When power fails, the wearer of a hand orthosis must end the grip with one push. Two brass lead ends are held in the motor box; this piece holds them and lets them go.

Datum: midway between the lead ends' axes.
- Lead ends: 13 mm each side, 8 mm in diameter, with necks 6 mm in diameter and 5.4 mm long.
- Pull outward: 45 N each when held, 100 N at peak.
- The piece moves down by 3 mm in a gap 5.3 mm wide, between a guide block and a metal wall whose top edge is 8 mm up.
- Lid: a 16.6 mm hole with its collar's lower edge 13.5 mm up; outside surface 19 mm up.
- Return spring: 4 mm outside, seated 4 mm below the datum on a ledge 4.2 mm wide, which the piece straddles; 11 mm long when fitted.
- Floor: 10 mm below.
- Push at most 40 N. 100 a year.

Gate and button can be one piece, because both move straight down. Sintered PA12 gives that shape without a tool and slides well when greased.

The plate is 5 mm thick and 41 mm wide, with two keyholes. At rest, slots of 6.2 mm hold the necks. Pressed down 3 mm, openings of 8.6 mm line up with the 8 mm lead ends and let them through. At the 100 N peak the shoulder bears on roughly 10 mm², or 10 MPa.

The button is 16 mm across and ends flush with the lid, so that it isn't pressed by accident. Its 19 mm flange stops under the collar at rest and on the metal wall after 3 mm.

Two leads at 45 N rub on two faces. At a greased friction of 0.15 that makes 27 N plus the spring, inside the 40 N. A slot open at the bottom houses the spring on a peg. The foot reaches 5.5 mm down and clears the floor by 1.5 mm when pressed.

CAD program (build123d, mm):

```python
"""Release gate. About the middle between the two lead ends."""

from build123d import *

PLAY, SLIDING_PLAY = 0.2, 0.3  # a side, between printed pieces that are pushed together, and that move
BOX_H = 37
BOSS_Z = 6.5
FRAME_T = 1.5
BULKHEAD_H = 19.5
DECK = BOSS_Z + FRAME_T
SERVO_Y = {"A": -13, "B": 13}
SERVO_H = 20
AXIS_Z = DECK + SERVO_H / 2
BRACKET_FOOT = 6
GUIDE_D = 8
GUIDE_NECK = 6
GATE_T = 5
GATE_W = 41
GATE_FOOT = 5.5
GATE_TRAVEL = 3
RELEASE_D, RELEASE_FLANGE, RELEASE_FLANGE_T = 16, 19, 2.5  # the button lies flush in the lid; its flange stops under the lid's collar and on the metal wall
RELEASE_Z = BOSS_Z + BULKHEAD_H + GATE_TRAVEL
SPRING_D = 4
SPRING_L = 11
SPRING_PEG = 2.6
BLOCK_H = 17
UP = (Align.CENTER, Align.CENTER, Align.MIN)
FLIP = Rot(180, 0, 0)


def spring_peg():
    with BuildPart() as pilot:
        Cylinder(SPRING_PEG / 2, SPRING_PEG, align=UP)
        chamfer(pilot.edges().group_by(Axis.Z)[-1], 0.4)
    return pilot.part


shoulder, seat = RELEASE_Z - AXIS_Z, DECK + BRACKET_FOOT + SPRING_L - AXIS_Z
with BuildPart() as gate:
    with BuildSketch(Plane.YZ) as face:
        with Locations((0, -GATE_FOOT)):
            Rectangle(GATE_W, GATE_FOOT + shoulder + RELEASE_FLANGE_T, align=(Align.CENTER, Align.MIN))
        fillet(face.vertices().group_by(Axis.Y)[-1], 6)
        with Locations(*[(y, 0) for y in SERVO_Y.values()]):  # keyholes
            SlotCenterPoint((0, GATE_TRAVEL / 2), (0, 0), GUIDE_NECK + PLAY, mode=Mode.SUBTRACT)
            with Locations((0, GATE_TRAVEL)):
                Circle(GUIDE_D / 2 + SLIDING_PLAY, mode=Mode.SUBTRACT)
    extrude(amount=GATE_T / 2, both=True)
    chamfer(gate.edges().filter_by(Axis.Y).group_by(Axis.Z)[0], 0.5)
    with Locations((0, 0, shoulder)):
        Cylinder(RELEASE_FLANGE / 2, RELEASE_FLANGE_T, align=UP)
        Cylinder(RELEASE_D / 2, BOX_H - RELEASE_Z, align=UP)
    chamfer(gate.edges().group_by(Axis.Z)[-1], 0.6)
    with Locations(Pos(0, 0, seat) * FLIP):
        Box(GATE_T, SPRING_D + PLAY + 2 * SLIDING_PLAY, BLOCK_H, align=UP, mode=Mode.SUBTRACT)
        add(spring_peg())

result = gate.part
```
